Design the lid of a small electronics box mounted on a vacuum pump. The box's inner half already has a back, a top and a bottom; the front and both sides are open. Measure from the centre of the back's outer face: x across, y up, z forward.

- Top and bottom walls: outer faces at y = ±31.5, front edges at z = 40, side edges at x = ±42.7 from z = 6 to 38 and stepped in to x = ±41 before and behind that.
- Two ears on the inner half have outer faces at x = ±43, with pilot holes for 2.9 mm tapping screws at z = 10, y = ±21.
- Three trimmers on the board, at x = 25 and y = −15.5, 0 and 15.5, are set with a small screwdriver while the box stays shut.
- Outside limits: 100 × 70 × 50 mm.
- The lid comes off forward, with the wiring left in place.
- Indoor air, occasional wiping. 300 a year.

Three open faces in a row suggest one strip folded twice: side, front, side. Such a U slides on from the front and carries no wiring, so it comes off freely.

It is 2 mm 5052-H32 sheet, laser cut and folded, which suits 300 a year without tooling. Inside it measures 86 mm, so the sides lie against the ears at x = ±43. The front's inner face is at z = 40, where it meets the edges of the top and bottom walls. At 63 mm high it ends flush with their outer faces. Outside, the closed box is 90 × 63 × 42 mm.

Each side has two 3.4 mm holes, which pass the 2.9 mm screws with some room for folding error. Three 7 mm holes in the front line up with the trimmers and admit a small screwdriver. The bends have a 2 mm inside radius, equal to the sheet's thickness. Inside, they start at x = ±41 and z = 38, just where the walls' front corners step in, so the front still seats.

The model, in CadQuery:

```python
"""Meter cover."""

import cadquery as cq

METER_W = 90
METER_H = 63
METER_D = 42
METER_T = 2
EAR_SCREW_Z = 10
EAR_SCREWS = (-21, 21)
TRIM_D, TRIMMERS = 7, [(25, y) for y in (-15.5, 0, 15.5)]


def folded(length, depth, t, width):
    """A strip of sheet, bent to an inside radius of one thickness."""
    outside = (
        cq.Workplane("XY")
        .box(length, width, depth, centered=(True, True, False))
        .edges("|Y and >Z")
        .fillet(2 * t)
    )
    inside = (
        cq.Workplane("XY")
        .box(length - 2 * t, width, depth - t, centered=(True, True, False))
        .edges("|Y and >Z")
        .fillet(t)
    )
    return outside.cut(inside)


cover = folded(METER_W, METER_D, METER_T, METER_H)

trimmer_holes = (
    cq.Workplane("XY", origin=(0, 0, METER_D))
    .pushPoints(TRIMMERS)
    .circle(TRIM_D / 2)
    .extrude(-METER_T)
)
ear_holes = (
    cq.Workplane("YZ", origin=(0, 0, EAR_SCREW_Z))
    .pushPoints([(y, 0) for y in EAR_SCREWS])
    .circle(3.4 / 2)
    .extrude(METER_W / 2, both=True)
)

result = cover.cut(trimmer_holes).cut(ear_holes)
```
